- Job: stands under one leg of a robot's pedestal, spreads its load on a concrete floor and takes the floor anchors.
- Datum: the leg's centre, on the foot's top face.
- Leg: steel hollow section, 152.4 × 76.2 mm and 756 mm long, standing square on the foot and welded to the pedestal's top.
- Anchors: two M20 for each foot, drilled on site through the foot. A socket must reach their nuts beside the leg.
- Load at the robot's peak: 31 kN upward or 39 kN downward through the leg, and 6 kN sideways.
- Room: up to 170 mm from the datum, away from the pedestal's centre.
- Indoors, on floors that are mopped.
- 1,200 a year.

The foot is a plate that bends between the leg and its anchors. I put the two 22 mm holes 100 mm either side of the centre, off the leg's long sides. That leaves 62 mm from hole centre to leg, enough for a weld and a socket.

The upward load puts 15.5 kN on each anchor. The sideways load bends the leg, which is held at both ends, and turns the foot with about 6 kN × 756 mm / 2 = 2.27 kN m. Over the 200 mm between the anchors, that adds 11.3 kN to one of them.

That anchor pulls 26.8 kN, so the plate bends with 26.8 kN × 62 mm = 1.66 kN m. Over the 152 mm of the leg's side, 19.05 mm plate sees 1.66 × 10⁶ / (152.4 × 19.05² / 6) = 180 MPa. S235 of this thickness yields at 225 MPa, so it bears that, and it welds to the leg without preparation.

The plate is 220 × 280 mm. It leaves a 34 mm ledge for the weld at the leg's ends, and 29 mm of steel outside each hole. It stays well inside the 170 mm limit.

Plasma cutting gives the outline with its 15 mm corners and needs no tooling. The holes are drilled.

CAD program (build123d, mm):

```python
"""Pedestal foot. z = 0 is its underside, so the brief's datum lies at z = 19.05; x points away from the pedestal's centre."""

import math
from typing import NamedTuple
from build123d import *

POINT = 140  # of drills
PITCH = {3: 0.5, 4: 0.7, 5: 0.8, 6: 1, 8: 1.25, 10: 1.5, 12: 1.75, 16: 2, 20: 2.5, 24: 3}


def facing(z_dir, x_dir):
    return lambda x=0, y=0, z=0: Plane((x, y, z), x_dir, z_dir).location


up = facing((0, 0, 1), (1, 0, 0))


def grid(xs, ys):
    return tuple((x, y) for x in xs for y in ys)


def both(size):
    return -size, size


class Holes(NamedTuple):
    """Like holes, down from the plane at: through, flat (bottomed), tapped, tapped through, reamed or reamed through."""

    at: Location
    spots: tuple
    d: float
    depth: float
    kind: str = "through"
    fine: float = 0

    @property
    def pitch(self):
        return self.fine or PITCH[self.d]

    @property
    def drill_d(self):
        return round(self.d - self.pitch + 0.01, 1) if "tapped" in self.kind else self.d - 0.2 if "reamed" in self.kind else self.d

    @property
    def full_depth(self):
        return self.depth + (2 * self.pitch if self.kind == "tapped through" else 1 if "through" in self.kind else 0)

    @property
    def drill_depth(self):
        return self.full_depth + (2 * self.pitch if self.kind == "tapped" else 1 if "reamed" in self.kind else 0)

    @property
    def tip_depth(self):
        return self.drill_depth + (0 if self.kind == "flat" else self.drill_d / 2 / math.tan(math.radians(POINT / 2)))

    def cutters(self):
        r, core = self.d / 2, self.drill_d / 2
        hole = revolved([(0, 0), (r, 0), *([(r, -self.full_depth), (core, -self.full_depth)] if core < r else []), (core, -self.drill_depth),
                         (0, -self.tip_depth)])
        return [self.at * Pos(*spot) * hole for spot in self.spots]


def outline(corners):
    """A polygon; a corner with a third number is rounded to that radius."""
    corners = list(dict.fromkeys(corners))
    area = sum(a[0] * b[1] - a[1] * b[0] for a, b in zip(corners, corners[1:] + corners[:1]))
    with BuildSketch() as sketch:
        Polygon(*[c[:2] for c in corners[:: 1 if area > 0 else -1]], align=None)
        for x, y, radius in (c for c in corners if len(c) > 2):
            fillet(sketch.vertices().sort_by_distance((x, y, 0))[0], radius)
    return sketch.sketch


def revolved(corners):
    with BuildPart() as body:
        with BuildSketch(Plane.XZ):
            add(outline(corners))
        revolve(axis=Axis.Z)
    return body.part


def oblong(x0, x1, y0, y1, *radius):
    return [(x0, y0, *radius), (x1, y0, *radius), (x1, y1, *radius), (x0, y1, *radius)]


FOOT_LONG, FOOT_WIDE, FOOT_THICK, ANCHOR_D, ANCHOR_OUT = 220, 280, 19.05, 22, 100  # the holes are for two M20 floor anchors, which come with the site
FOOT_HOLES = [Holes(up(z=FOOT_THICK), grid([0], both(ANCHOR_OUT)), ANCHOR_D, FOOT_THICK)]


def pedestal_foot_outline():
    return outline(oblong(*both(FOOT_LONG / 2), *both(FOOT_WIDE / 2), 15))


sketch = pedestal_foot_outline()
thick = FOOT_THICK
features = FOOT_HOLES

with BuildPart() as piece:
    extrude(sketch, amount=thick, dir=(0, 0, 1))
    for feature in features:
        add(feature.cutters(), mode=Mode.SUBTRACT)

result = piece.part
```
